Design the bend that leads from a robot's elbow joint into its forearm. The first seam's centre is the origin, and the joint lies on the +z side. The second seam is centred at x = 66.7, z = -66.7 and faces +x.

Both neighbours end alike. Each has 12 radial teeth between Ø73 and Ø90, with flanks at 30° to the seam plane. The tips reach 0.8 mm past the seam plane into your piece and are 2 mm wide, one of them 6 mm: the one toward +x on the first seam, and toward -z on the second. The neighbour's root face stands 1.2 mm short of the plane. A two-part clamp grips a 30° flank from Ø91.4, 1.85 mm behind the plane, to Ø85 at 3.7 mm. It is 11 mm wide overall and Ø113 outside. A rubber ring covers it, flush with Ø116, up to 6 mm behind the plane.

Four wires with plugs pass through. A collision puts up to 390 N m on either seam. Indoor use, 4,000 a year.

The two seams are so close that the bend is nearly as tight as a Ø116 pipe allows: its centre line has a 60.7 mm radius, which leaves 2.7 mm on the inside. No straight core can be drawn from such a hollow. I cast it in A356 in a metal die round a sand core and age it to T6; 4,000 a year pays for the die.

The shell is 4 mm thick. Behind each neck the moment has to cross from Ø84 out to the shell, as bending in a flat ring, so that ring is 8 mm thick. At 4 mm its stress would be about four times as high. Each neck has 1 mm fillets at its root and a Ø66 opening for the wires.

Both necks are turned after casting, with a Ø90 lip and a 30° clamp flank. Twelve V cavities are milled in each face. The wide one has a 5 mm floor, so its tooth only sets the orientation.

CAD program (build123d, mm):

```python
"""Elbow piece."""

import math
from types import SimpleNamespace
from build123d import *

SHOULDER_HEIGHT, UPPER_ARM, FOREARM = 180.7, 612.7, 571.6
UPPER_ARM_OFFSET = 176
FOREARM_OFFSET = 39.3
WRIST_OFFSET = 174.2
WRIST_HEIGHT = 119.9
FOOT_TURN, POSE = -16, (99, 162.5, -69, -119, -135, 22)
CLUTCH_SPRING_H = 2


def wave(outer, width, strip, count, height, newtons):
    """A nest of wave washers, and its force at its working height."""
    return SimpleNamespace(outer=outer, width=width, strip=strip, count=count, height=height, newtons=newtons)


LARGE = SimpleNamespace(
    name="Large", r=75.5, wall=4, port_z=87.5, end=7.3, back=6,
    top=178, crown=3, tilt=0, corner=12, rim_z=147, slope=15, post_r=64.5, posts=(30, 90, 150, 210, 270, 330),
    lip_r=61.5, bore_r=53, port_bore_r=48, port_wall=8, teeth=18, clamp_screw_r=68,  # clamped seam
    gear=32, gear_r=71, case_r=66, race_r=58, spline_r=55, flange_r=57.5, inner_r=50, pitch_r=40.6,  # gear
    seat_z=21, spline_w=15, race_w=23.4, brim=3.6, screw=5, screw_length=35, inner_screws=12,
    stator_r=57.5, stack=25, overhang=6.5, ledge=2.8, gap_r=43.5, rotor_r=36, slots=24, poles=28,  # motor
    journal_r=20, bearing_r=26, seal_r=23.5, nose_seal_r=24, hollow_r=14, tube_r=12.5,  # shaft
    flat_r=17, lock_angle=0, arms=4, arm_w=9, arm_root=8, catch_r=42, catch_angle=180, pole_pairs=64,  # brake and encoders
    heat_at=(45, 14), heat_r=9.5, heat_neck_r=6, lid_standoff=36, grommet=6, tie_r=36,
    preload=wave(49.5, 2.5, 0.8, 2, 2.5, 285), clutch=wave(46, 3.8, 0.6, 2, CLUTCH_SPRING_H, 286),
)
MEDIUM = SimpleNamespace(
    name="Medium", r=58, wall=3.5, port_z=70, end=7.3, back=6, port_x=68,
    top=141, crown=4, tilt=5.5, corner=11, rim_z=108, slope=22, post_r=48.5, posts=(45, 135, 225, 315),
    lip_r=45, bore_r=36.5, port_bore_r=33, port_wall=8, teeth=12, clamp_screw_r=50.5,  # clamped seam
    gear=25, gear_r=55, case_r=51, race_r=44.5, spline_r=42.5, flange_r=45, inner_r=38.5, pitch_r=31.8,  # gear
    seat_z=19, spline_w=12, race_w=18.7, brim=3.3, screw=4, screw_length=30, inner_screws=12,
    stator_r=42.5, stack=18, overhang=5.5, ledge=2.2, gap_r=31.5, rotor_r=25.5, slots=18, poles=20,  # motor
    journal_r=15, bearing_r=21, seal_r=18.5, nose_seal_r=17.5, hollow_r=10.5, tube_r=9.5,  # shaft
    flat_r=12.5, lock_angle=180, arms=3, arm_w=8.5, arm_root=8, catch_r=36.5, catch_angle=180, pole_pairs=64,  # brake and encoders
    heat_at=(38, 10.5), heat_r=7.5, heat_neck_r=4, lid_standoff=15, grommet=5, tie_r=23,
    preload=wave(39.5, 2.5, 0.65, 2, 1.9, 230), clutch=wave(36, 3.8, 0.4, 2, CLUTCH_SPRING_H, 174),
)
SMALL = SimpleNamespace(
    name="Small", r=43, wall=3, port_z=65, end=5.5, back=3.3,
    top=119, crown=2, tilt=0, corner=9, rim_z=96, slope=20, post_r=35, posts=(60, 180, 300),
    bore_r=31, port_bore_r=31, port_wall=4.2, teeth=0,  # screwed seam
    gear=17, gear_r=40, case_r=37, race_r=31.5, spline_r=30, flange_r=34, inner_r=27, pitch_r=21.6,  # gear
    seat_z=10, spline_w=7.5, race_w=16, brim=3, screw=3, screw_length=25, inner_screws=8,
    stator_r=30, stack=10, overhang=4.5, ledge=1.8, gap_r=21.5, rotor_r=16.5, slots=18, poles=20,  # motor
    journal_r=10, bearing_r=16, seal_r=14, nose_seal_r=13, hollow_r=7, tube_r=6,  # shaft
    flat_r=8, lock_angle=0, arms=4, arm_w=4.5, arm_root=3, catch_r=24, catch_angle=180, pole_pairs=32,  # brake and encoders
    heat_at=(25.5, 10), heat_r=6.5, heat_neck_r=4, lid_standoff=23, grommet=5, tie_r=17,
    preload=wave(29.5, 2.5, 0.5, 1, 1.5, 90), clutch=wave(26, 3.8, 0.25, 2, CLUTCH_SPRING_H, 72),
)
LARGE.port_x = UPPER_ARM_OFFSET - LARGE.port_z
SMALL.port_x = WRIST_HEIGHT - SMALL.port_z
LONG_PORT_X = WRIST_OFFSET - FOREARM_OFFSET - SMALL.port_z
ELBOW_LEG, ELBOW_WALL = UPPER_ARM_OFFSET - FOREARM_OFFSET - MEDIUM.port_z, 4
LEAD_IN = 0.5
BAND = 1.5
FLANK, LIP, LIP_DEPTH, NECK_ROOT = 30, 2.25, 3, 1
TOOTH_ROOT, TOOTH_TIP, TOOTH_FLAT, CAVITY_FACE = 1.2, -0.8, 2, 1
KEY_CAVITY_FLAT = 5
SPIGOT_R, SOCKET_FLOOR, SOCKET_RIM = 34, -4.5, 3.7
NECK = LIP + LIP_DEPTH * math.tan(math.radians(FLANK))
CAVITY_FLOOR = TOOTH_TIP - TOOTH_FLAT / 2 * math.tan(math.radians(FLANK))
LARGE.plugs = {"motor": (45, 0), "port power": (47, -19), "port bus": (47, -32), "shaft power": (32.5, -35.5), "shaft bus": (16.5, -38.5), "brake": (-24.5, -38.5)}
MEDIUM.plugs = {"motor": (38, 0), "port power": (39, -11.5), "port bus": (39, -21), "shaft power": (21, -33), "shaft bus": (9, -38), "brake": (-22, -30)}
SMALL.plugs = {"motor": (25.5, 0), "port power": (27, -10.2), "port bus": (27, -18.3), "shaft power": (17, -21), "shaft bus": (7.5, -23), "brake": (-14, -22)}
BASE_PLATE = (260, 200, 12)
FOOT_H = SHOULDER_HEIGHT - LARGE.port_z
UPPER_SPAN, FORE_SPAN = UPPER_ARM - LARGE.port_x - MEDIUM.port_x, FOREARM - ELBOW_LEG - SMALL.port_x


def port(s, reach=None):
    """The seam of a module's side port."""
    return Pos(reach or s.port_x, 0, s.port_z) * Rot(0, 90, 0)


def turn(angle):
    return Rot(0, 0, angle)


def up(z):
    return Pos(0, 0, z)


def polar(r, angle):
    return r * math.cos(math.radians(angle)), r * math.sin(math.radians(angle))


def joint(name, s, housing, output, links, speed, reach=None):
    return SimpleNamespace(name=name, size=s, housing=housing, output=output, housing_link=links[0], output_link=links[1], speed=speed, port=housing * port(s, reach))


FLIP = Rot(180, 0, 0)
PLATE = turn(FOOT_TURN)
FOOT = PLATE * up(BASE_PLATE[2] + FOOT_H)
ELBOW_PORT = Pos(ELBOW_LEG, 0, -ELBOW_LEG) * Rot(0, 90, 0)
J1 = joint("base", LARGE, FOOT * turn(POSE[0]), FOOT, ("shoulder link", "foot"), 120)
J2 = joint("shoulder", LARGE, J1.port * turn(POSE[1]), J1.port, ("upper arm", "shoulder link"), 120)
ELBOW_HOUSING = J2.port * up(UPPER_SPAN) * FLIP * port(MEDIUM).inverse()
J3 = joint("elbow", MEDIUM, ELBOW_HOUSING, ELBOW_HOUSING * turn(POSE[2]), ("upper arm", "forearm"), 180)
FORE = J3.output * ELBOW_PORT
WRIST_1 = FORE * up(FORE_SPAN) * Rot(0, 180, 0) * port(SMALL).inverse()
J4 = joint("wrist 1", SMALL, WRIST_1, WRIST_1 * turn(POSE[3]), ("forearm", "wrist 1 link"), 180)
WRIST_2 = J4.output * port(SMALL, LONG_PORT_X).inverse()
J5 = joint("wrist 2", SMALL, WRIST_2, WRIST_2 * turn(POSE[4]), ("wrist 1 link", "wrist 2 link"), 180, LONG_PORT_X)
WRIST_3 = J5.output * port(SMALL).inverse()
J6 = joint("wrist 3", SMALL, WRIST_3, WRIST_3 * turn(POSE[5]), ("wrist 2 link", "tool link"), 180)
LARGE.seams, MEDIUM.seams, SMALL.seams = (FOOT, J1.port, J2.port), (J3.port, J3.output, FORE), (J4.port, J4.output, J5.output, J6.output)


def section(points, plane=Plane.XZ):
    """A closed outline through (r, z); a third number is a chamfer, or a fillet if negative."""
    with BuildSketch(plane) as sketch:
        Polygon(*[p[:2] for p in points], align=None)
        for r, z, edge in (p for p in points if len(p) > 2):
            corner = sketch.vertices().sort_by_distance((r, z))[0]
            chamfer(corner, edge) if edge > 0 else fillet(corner, -edge)
    return sketch.sketch


def wedges(s, tip, flats):
    """The radial prisms of a face toothing, with 30 degree flanks; the first is wider and clocks the seam."""
    spread = (TOOTH_ROOT + 0.2 - tip) / math.tan(math.radians(FLANK))
    with BuildPart() as prisms:
        for k in range(s.teeth):
            half = flats[k > 0] / 2
            points = [(-half - spread, TOOTH_ROOT + 0.2), *dict.fromkeys([(-half, tip), (half, tip)]), (half + spread, TOOTH_ROOT + 0.2)]
            extrude(turn(360 * k / s.teeth) * section(points, Plane.YZ.offset(s.port_bore_r - 2)), s.lip_r - s.port_bore_r + 3, dir=(*polar(1, 360 * k / s.teeth), 0))
    return prisms.part


def cavities(s):
    return wedges(s, CAVITY_FLOOR, (KEY_CAVITY_FLAT, 0))


def cavity_lip(s, bore):
    """From the foot of the neck round the lip of a flange with cavities to its bore."""
    return [(s.lip_r - LIP_DEPTH, -s.back, -NECK_ROOT), (s.lip_r - LIP_DEPTH, -NECK, -NECK_ROOT), (s.lip_r, -LIP), (s.lip_r, CAVITY_FACE), (bore, CAVITY_FACE)]


def socket_rim():
    """From under the flat ring round the rim of a screwed seam to the shoulder in its bore."""
    r = SMALL.r - BAND
    return [(r, -SMALL.back), (r, SOCKET_RIM), (SPIGOT_R + LEAD_IN, SOCKET_RIM), (SPIGOT_R, SOCKET_RIM - LEAD_IN), (SPIGOT_R, SOCKET_FLOOR)]


def port_neck(s, stock):
    """The section of a casting's port, in its seam's frame: as cast, or as turned."""
    root, bore = (-s.back if s.teeth or stock else SOCKET_FLOOR) - 1, s.port_bore_r
    if not stock:
        lip = [(s.lip_r, -s.back), *cavity_lip(s, bore)] if s.teeth else [*socket_rim(), (bore, SOCKET_FLOOR)]
        return section([(bore, root), (lip[0][0], root), *lip])
    inner, outer, face = (bore, s.lip_r, CAVITY_FACE) if s.teeth else (SPIGOT_R - stock, s.r - BAND, SOCKET_RIM)
    shoulder = [(inner, stock - s.back), (bore, stock - s.back)] * (not s.teeth)
    wall = [(s.r - 0.5, stock - s.back), (outer + stock, stock - s.back)] * bool(s.teeth)
    return section([(bore, root), (s.r - 0.5, root), *wall, (outer + stock, face + stock), (inner, face + stock), *shoulder])


def elbow_bend(r):
    with BuildPart() as bend:
        with BuildSketch(Plane.XY.offset(-MEDIUM.back)):
            Circle(r)
        revolve(axis=Axis((ELBOW_LEG - MEDIUM.back, 0, -MEDIUM.back), (0, -1, 0)), revolution_arc=90)
    return bend.part


def elbow_skin(stock=0):
    with BuildPart() as skin:
        add(elbow_bend(MEDIUM.r))
        with Locations(Location(), ELBOW_PORT):
            add(revolve(port_neck(MEDIUM, stock), Axis.Z, mode=Mode.PRIVATE))
    return skin.part


def elbow_room():
    with BuildPart() as room:
        add(elbow_bend(MEDIUM.r - ELBOW_WALL))
        for end in (Plane.XY, Plane(ELBOW_PORT)):
            split(bisect_by=end.offset(-MEDIUM.back - MEDIUM.port_wall), keep=Keep.BOTTOM)
        for end in (Plane.XY, Plane(ELBOW_PORT)):
            with BuildSketch(end.offset(-MEDIUM.back - MEDIUM.port_wall - 1)):
                Circle(MEDIUM.port_bore_r)
            extrude(amount=MEDIUM.port_wall + 15)
    return room.part


with BuildPart() as elbow:
    add(elbow_skin())
    add(elbow_room(), mode=Mode.SUBTRACT)
    with Locations(Location(), ELBOW_PORT):
        add(cavities(MEDIUM), mode=Mode.SUBTRACT)

result = elbow.part
```
